A wafer of 300 is rinsed and spun dry at 3,000 rpm, and throws water off its edge at 47 m/s. A ring-shaped shield must rise round it, and sink out of the way when a robot comes for the wafer.

Heights are from the deck. The wafer lies at 220. A fixed bowl below has an inside diameter of 360, a rim at 178 and a gutter whose floor is at about 60. The lift raises the shield by 100. It holds it by a steel plate 4.8 thick, laid on the top at 0°, with two M5 screws at radius 168, 14° to either side. Two spray nozzles also stand on the top at radius 167, at 30° and 50°. Each has one M4 screw, 14 to the side of its middle toward the larger angle, through a foot 7 thick.

Lowered, the shield must stay at least 25 below the wafer. Raised, it must still drain into the bowl. It meets pure water only. 30 machines a year.

Lowered, the top sits at 190, which leaves 30 under the wafer. Raised, it stands at 290, well above the spray. The wall is 118 high, so even then its foot at 172 hangs 6 inside the bowl's rim, and the water runs down into the gutter.

The outside is 354, which leaves 3 all round in the bowl. The wall is 4 thick. At the top a lip turns in to 312, passing the wafer with 6 to spare. Its underside slopes at about 43°, which turns level spray down. But raised, the slope starts 46 above the wafer, so the water flung off the edge strikes the upright wall instead, and drops that rebound there can still reach the wafer. So the slope must reach lower: with the shield down, from 312 wide at 182 to 346 wide at 110, not 166. Raised, it then ends 10 under the wafer, and where the water strikes, the wall leans in by 13° and turns the rebound down, below the wafer. The lip stays at 312, and the shield gains about 0.7 kg.

The lip is also the strong part. It is about 19 thick where the screws of plate and nozzles go in, so their threads end blind and don't leak.

PVC is clean in pure water and light to lift. Turning from hollow bar suits 30 a year; a mould doesn't.

The model, in build123d:

```python
"""Spinner shield."""

import math
from collections import namedtuple
from build123d import *

WAFER_D = 300
ADD, CUT = Mode.ADD, Mode.SUBTRACT
RIGHT = (1, 0, 0)
BACK = (0, 1, 0)
UP = (0, 0, 1)
HERE = Location()
G_EIGHTH, G_QUARTER, G_HALF = 9.73, 13.16, 20.96  # pipe threads, ISO 228
PITCH = {3: 0.5, 4: 0.7, 5: 0.8, 6: 1, 8: 1.25, 10: 1.5, 12: 1.75, 16: 2, 20: 2.5, 24: 3, G_EIGHTH: 0.907, G_QUARTER: 1.337, G_HALF: 1.814}
Screws = namedtuple("Screws", "kind d length seats")


def frame(origin, z=UP, x=None):
    """A place at origin whose z and x point these ways."""
    return Location(Plane(origin, x_dir=x or (BACK if abs(z[0]) > 0.5 else RIGHT), z_dir=z))


def places(at):
    """One place or point, or a list of them, as a list of places."""
    return [p if isinstance(p, Location) else Location(p) for p in (at if isinstance(at, list) else [at])]


def each(outer, inner):
    return [a * b for a in places(outer) for b in places(inner)]


def pm(size, middle=0):
    return (middle - size, middle + size)


def polar(r, angle, z=0):
    return (r * math.cos(math.radians(angle)), r * math.sin(math.radians(angle)), z)


def outline(points):
    """A face through corners (u, v) or (u, v, radius)."""
    corners, edges = [], []
    for before, corner, after in zip(points[-1:] + points[:-1], points, points[1:] + points[:1]):
        at, r = Vector(corner[:2]), corner[2] if len(corner) > 2 else 0
        a, b = (Vector(before[:2]) - at).normalized(), (Vector(after[:2]) - at).normalized()
        half = math.radians(a.get_angle(b)) / 2
        corners.append([at + a * (r / math.tan(half)), at + (a + b).normalized() * (r / math.sin(half) - r), at + b * (r / math.tan(half))] if r else [at])
    for corner, after in zip(corners, corners[1:] + corners[:1]):
        if len(corner) == 3:
            edges.append(Edge.make_three_point_arc(*corner))
        if (after[0] - corner[-1]).length > 1e-6:
            edges.append(Edge.make_line(corner[-1], after[0]))
    return Face(Wire(edges))


def disc(d, z0, z1, at=HERE, mode=ADD):
    with Locations(*each(at, (0, 0, (z0 + z1) / 2))):
        Cylinder(d / 2, abs(z1 - z0), mode=mode)


def bore(d, z0, z1, at=HERE):
    disc(d, z0, z1, at, CUT)


def turned(points, at=HERE, mode=ADD):
    """Revolves corners (diameter, z) or (diameter, z, radius) about z."""
    for place in places(at):
        with BuildSketch(Plane(place * Plane.XZ.location)) as section:
            add(outline([(p[0] / 2, *p[1:]) for p in points]))
        revolve(section.sketch, Axis.Z.located(place), mode=mode)


def screws(d, length, points, way=UP, kind="Cap"):
    """A set of screws whose heads bear at these points and look this way."""
    return Screws(kind, d, length, [frame(p, way) for p in points])


def taps(joint, at=HERE):
    """Tapped holes for a set of screws, four pitches deeper than their tips."""
    bore(joint.d, -joint.length - 4 * PITCH[joint.d], 0, each(at, joint.seats))


SHIELD_TOP = 190
SHIELD_ARM_T = 4.76
BOWL_D = 370
NOZZLES = [Rot(0, 0, a) * Pos(167, 0, SHIELD_TOP) for a in (30, 50)]
SHIELD_SCREWS = screws(5, 16, [polar(168, a, SHIELD_TOP + SHIELD_ARM_T) for a in pm(14)])
NOZZLE_SCREW = screws(4, 20, [(0, 14, 7)])

with BuildPart() as p:
    turned([(BOWL_D - 24, 72), (BOWL_D - 16, 72), (BOWL_D - 16, SHIELD_TOP), (WAFER_D + 12, SHIELD_TOP), (WAFER_D + 12, SHIELD_TOP - 8), (BOWL_D - 24, SHIELD_TOP - 24)])
    taps(SHIELD_SCREWS)
    taps(NOZZLE_SCREW, NOZZLES)

result = p.part
```
